Closures on the trunk and thighs of a child's brace pull on wire loops. Each loop needs an anchor that ties it to the plastic shell and lets it swing.

Datum: the middle of the loop's near wire.
- Wire: 3 mm thick, straight over 39 mm.
- The anchor lies flat on the shell, whose surface there is 3 mm below the datum.
- A rivet with a 3.6 mm shank and a 9 mm cap goes through the shell 16 mm from the wire. It grips 5.2 mm in all, of which the shell takes about 2 mm.
- Pull: up to 120 N, from 20 N m at the hip taken by one thigh strap 165 mm below it.
- Sweat, rain, and sleeves brushing past.
- 160 a year.

The anchor has to turn round a wire and lie flat 10 mm later, so it is a strip of webbing, 38 mm wide to fill the loop's straight side. It is 1.5 mm thick, cut to length and folded once.

The fold has an inside radius of 1.5 mm, the same as the wire, so the loop swings but doesn't rattle. Past the wire, the outer layer slopes down and lies on the inner one from about 9.4 mm on. The rivet's cap, which starts at 11.5 mm, therefore sits on flat cloth.

One 4 mm hole goes through both layers. Together they are 3.1 mm thick, which with the shell's wall fills the rivet's grip. The rivet's shank bears on the hole's edge with 120 N / (3.6 × 3.1 mm) = 11 MPa.

Both layers run on to 24 mm, 8 mm past the hole's centre. The webbing is polyester, which stands sweat and rain, and its ends and hole are cut hot. That melts the threads together, so the weave doesn't fray and the hole doesn't tear out. The ends are rounded at 9 mm, which leaves no corner to catch a sleeve.

The part in build123d (millimetres):

```python
"""Chafe, the loop's anchor. The origin is the middle of the loop's near wire; x runs toward the rivet, and y down toward the shell."""

import math
from build123d import *

STRAP_W = 38
STRAP_T = 1.5
FOLD_R = 1.5
CHAFE_L = 24
CHAFE_RIVET = 16
CHAFE_CORNER = 9
CHAFE_FOLD = 20
CHAFE_SLOPE = 7
CHAFE_R = 6
RIVET_HOLE = 4


def sin(degrees):
    return math.sin(math.radians(degrees))


def cos(degrees):
    return math.cos(math.radians(degrees))


def run_points(run, start=(0, 0), heading=0, out=0, step=None):
    """Distance, point and heading at each joint of a run of lengths and (radius, angle) bends, or at steps along it; out shifts it to the right."""
    x, y, far = *start, 0
    stations = [(0, (x + out * sin(heading), y - out * cos(heading)), heading)]
    for leg in run:
        radius, angle = leg if isinstance(leg, tuple) else (0, 0)
        length = radius * math.radians(abs(angle)) or leg
        count = math.ceil(length / step) if step else 1
        for _ in range(count):
            chord = 2 * radius * sin(abs(angle) / count / 2) or length / count
            x, y = x + chord * cos(heading + angle / count / 2), y + chord * sin(heading + angle / count / 2)
            heading, far = heading + angle / count, far + length / count
            stations.append((far, (x + out * sin(heading), y - out * cos(heading)), heading))
    return stations


def strip(run, start, heading, left, right):
    """The section of a bent strip whose faces lie left and right of the run."""
    with BuildSketch(mode=Mode.PRIVATE) as section:
        with BuildLine():
            rails = [run_points(run, start, heading, out) for out in (-left, right)]
            for rail in rails:
                for leg, (_, a, way), (_, b, _) in zip(run, rail, rail[1:]):
                    TangentArc(a, b, tangent=(cos(way), sin(way))) if isinstance(leg, tuple) else Line(a, b)
            for end in (0, -1):
                Line(rails[0][end][1], rails[1][end][1])
        make_face()
    return section.sketch


FOLD_MID = FOLD_R + STRAP_T / 2


def chafe_run():
    run = [CHAFE_L, (FOLD_MID, 180 + CHAFE_FOLD), CHAFE_SLOPE, (CHAFE_R, -CHAFE_FOLD)]
    return [*run, CHAFE_L - run_points(run, (CHAFE_L, FOLD_MID), 180)[-1][1][0]], (CHAFE_L, FOLD_MID), 180


def webbing(run, corner):
    with BuildPart(mode=Mode.PRIVATE) as web:
        extrude(strip(*run, STRAP_T / 2, STRAP_T / 2), STRAP_W / 2, both=True)
        fillet(web.edges().filter_by(lambda edge: abs(edge.length - STRAP_T) < 1e-4), corner)
    return web.part


holes = (0,)

with BuildPart() as web:
    add(webbing(chafe_run(), CHAFE_CORNER))
    with Locations(*[(CHAFE_RIVET, 0, across) for across in holes]):
        Cylinder(RIVET_HOLE / 2, 8 * STRAP_T, rotation=(90, 0, 0), mode=Mode.SUBTRACT)

result = web.part
```
